A contactor's shaft turns 10° to close. This arm passes the motion to the plunger of a block of signalling contacts.

Datum: the axis of the shaft in its closed position, y to the rear, z up.

- The shaft is a 20 mm square tube. Two M4 x 25 screws pass through it from the front at z -5 and +5, with 0.9 mm spring washers under their heads, and emerge at its rear face, y 10. No nut can be held there.
- Closed, the arm must hold the plunger's end at y -22. The end is a 5 mm flat centred at z 40.5, tilted 6°.
- With the shaft turned back 10°, the plunger must be free of the arm. Its end then stands at y -15.9, z 39.8.
- Plunger force: allow 20 N.
- Width along the shaft: 25 at most.

The screws arrive at the rear of the shaft, yet the plunger is met 22 mm ahead of its axis. The arm therefore starts on the rear face, crosses over the tube and rises in front: one cranked strip of S235, laser-cut and bent.

It is 4 mm thick because the screws need a thread; about 4.1 mm of each reaches past the tube. The inside bend radius is also 4. At 18 wide, 14 mm is left beside the upper screw's thread, and 20 N acting 38 mm above it gives 20 MPa. The arm bends about 0.03 mm, too little to upset the contacts' timing.

The front face of the upright part lies at y -22. It ends at z 44, just above the plunger's flat. With the shaft turned back, about 0.4 mm stays free.

The part in build123d (millimetres):

```python
"""Auxiliary lever."""

from math import copysign, radians, sin, tan
from build123d import *

BAR_L = 380
LEVER_T, LEVER_W, LEVER_SCREWS = 4, 18, (-5, 5)
LEVER_PATH = [(12, -10), (12, 19, 6), (-20, 25, 6), (-20, 44)]
ALONG_Y = Plane.XZ  # sketches in x and z; offsets run toward -y
HANGING = (Align.CENTER, Align.CENTER, Align.MAX)


def outline(corners):
    """A face from its corners (a, b) or (a, b, radius)."""
    points, arcs, edges = [Vector(*c[:2]) for c in corners], [], []
    for corner, before, p, after in zip(corners, points[-1:] + points, points, points[1:] + points):
        back, on, r = (before - p).normalized(), (after - p).normalized(), sum(corner[2:])
        half = radians(back.get_angle(on)) / 2
        arcs.append((p + back * (r / tan(half)), p + (back + on).normalized() * (r / sin(half) - r), p + on * (r / tan(half))))
    for (_, _, last), (start, middle, end) in zip(arcs[-1:] + arcs, arcs):
        if (start - last).length > 1e-6:
            edges.append(Edge.make_line(last, start))
        if (end - start).length > 1e-6:
            edges.append(Edge.make_three_point_arc(start, middle, end))
    face = Face(Wire(edges))
    return face if face.normal_at().Z > 0 else -face


def band(path, thickness):
    """The section of a bent strip, from the corners and radii of its centre line."""
    points = [Vector(*c[:2]) for c in path]
    ways = [(b - a).normalized() for a, b in zip(points, points[1:])]
    sides = {1: [], -1: []}
    for corner, p, a, b in zip(path, points, ways[:1] + ways, ways + ways[-1:]):
        for side, row in sides.items():
            q = p + Vector(-(a + b).Y, (a + b).X) * (side * thickness / 2 / (1 + a.dot(b)))
            row.append((q.X, q.Y, *(r - side * copysign(thickness / 2, a.cross(b).Z) for r in corner[2:])))
    return outline(sides[1] + sides[-1][::-1])


def about(middle, width):
    return middle - width / 2, middle + width / 2


def prism(face, plane, start, end, taper=0, mode=Mode.ADD):
    """Extrudes a face between two offsets of a plane; a taper narrows it toward the end."""
    face = plane.offset(start) * face
    extrude(face if end > start else -face, abs(end - start), taper=taper, mode=mode)


def holes(plane, spots, diameter, depth=None):
    """Holes square to a plane: through all, or blind."""
    with Locations(*[plane.location * Pos(*spot) for spot in spots]):
        Cylinder(diameter / 2, depth or 2 * BAR_L, align=HANGING if depth else Align.CENTER, mode=Mode.SUBTRACT)


with BuildPart() as lever:
    prism(band(LEVER_PATH, LEVER_T), Plane.YZ, *about(0, LEVER_W))
    holes(ALONG_Y, [(0, z) for z in LEVER_SCREWS], 4)

result = lever.part
```
